We read a robot joint's output angle with a magnet at the far end of the motor, so something must carry the output's rotation back through the hollow motor shaft. Please design that piece.

Datum is the end face of the output flange's spigot, which has an M2 thread 6 deep in its centre. The shaft's bore is 3.5. Between 69 and 74 from the datum, a plastic bush in the shaft centres a 3 mm journal. The shaft runs round it at up to 1,600 rpm. The magnet's holder, with a bore of 3.05, is bonded on, and its seat must lie 77.1 from the datum, because the sensor chip is only 1.2 beyond the magnet. The holder stands clear of the shaft's end and has two flats, 8 apart, for a spanner. The magnet must not be disturbed by iron nearby. The only load is the bush's friction. It must come out again for repair. We need 240 a year.

The bush wants a smooth 3 mm journal, and ground stainless rod has one as delivered. I use 303, which turns well and is practically non-magnetic, so the field at the chip stays clean. Only the ends are machined.

At the flange end a stud is turned for M2, 5 long, which fits the 6 mm thread without bottoming. Behind it the full 3 mm diameter forms a shoulder that seats on the spigot. The shoulder, not the thread, sets the magnet's height: from there to the other end is 77.1. A relief of 1.5 diameter and 1.5 length lets the shoulder close fully.

In the shaft's bore the rod has 0.25 of air all round, so it touches only the bush. There the rubbing speed is π × 3 mm × 1,600 / 60 = 0.25 m/s, which is mild for a plastic bush. Thread locker holds the stud, and it can still be unscrewed by the flats of the bonded holder.

The model, in FreeCAD:

```python
"""Encoder rod. Its shoulder seats on the output flange and sets the magnet's height; thread locker holds the stud.

z = 0 is the joint's output face. The brief's datum, the end face of the spigot, lies at z = -20; the stud points to +z and the magnet's end to -z.
"""

import FreeCAD as App
import Part
from FreeCAD import Vector

RING_W = 8
RING_TOP = -7
RING_LOW = RING_TOP - RING_W
CLAMP_T = 2
CUP_TOP = RING_LOW - CLAMP_T  # the flexspline's boss
SHIELD_LOW = -77
JOINT_STANDOFF = 25
JOINT_BOARD_TOP = SHIELD_LOW - JOINT_STANDOFF
MAGNET_T = 2.5
MAGNET_LOW = JOINT_BOARD_TOP + 2.4
ENCODER_ROD_D, ENCODER_ROD_LOW, ENCODER_STUD, ENCODER_STUD_L = 3, MAGNET_LOW + MAGNET_T, 2, 5


def chamfered(profile):
    """(diameter, z) points of a turned profile, from corners that may name a chamfer as their third size."""
    points = []
    for before, here, after in zip(profile[-1:] + profile, profile, profile[1:] + profile[:1]):
        for other in (before, after) if len(here) > 2 else (None,):
            step = Vector(other[0] / 2 - here[0] / 2, other[1] - here[1], 0).normalize() * here[2] if other else Vector()
            points.append((round(here[0] + 2 * step.x, 4), round(here[1] + step.y, 4)))
    return points


def half_section(profile):
    points = [Vector(d / 2, 0, z) for d, z in chamfered(profile)]
    return Part.Face(Part.makePolygon(points + points[:1]))


SPIGOT_LOW = CUP_TOP - 3
ENCODER_ROD_TOP, STUD_RELIEF = SPIGOT_LOW + ENCODER_STUD_L, (1.5, SPIGOT_LOW + 1.5)
ENCODER_ROD = [(0, ENCODER_ROD_LOW), (ENCODER_ROD_D, ENCODER_ROD_LOW, 0.3), (ENCODER_ROD_D, SPIGOT_LOW), (STUD_RELIEF[0], SPIGOT_LOW), STUD_RELIEF, (ENCODER_STUD, STUD_RELIEF[1]),
               (ENCODER_STUD, ENCODER_ROD_TOP, 0.3), (0, ENCODER_ROD_TOP)]

rod = half_section(ENCODER_ROD).revolve(Vector(0, 0, 0), Vector(0, 0, 1), 360)

result = rod
Part.show(result)
```
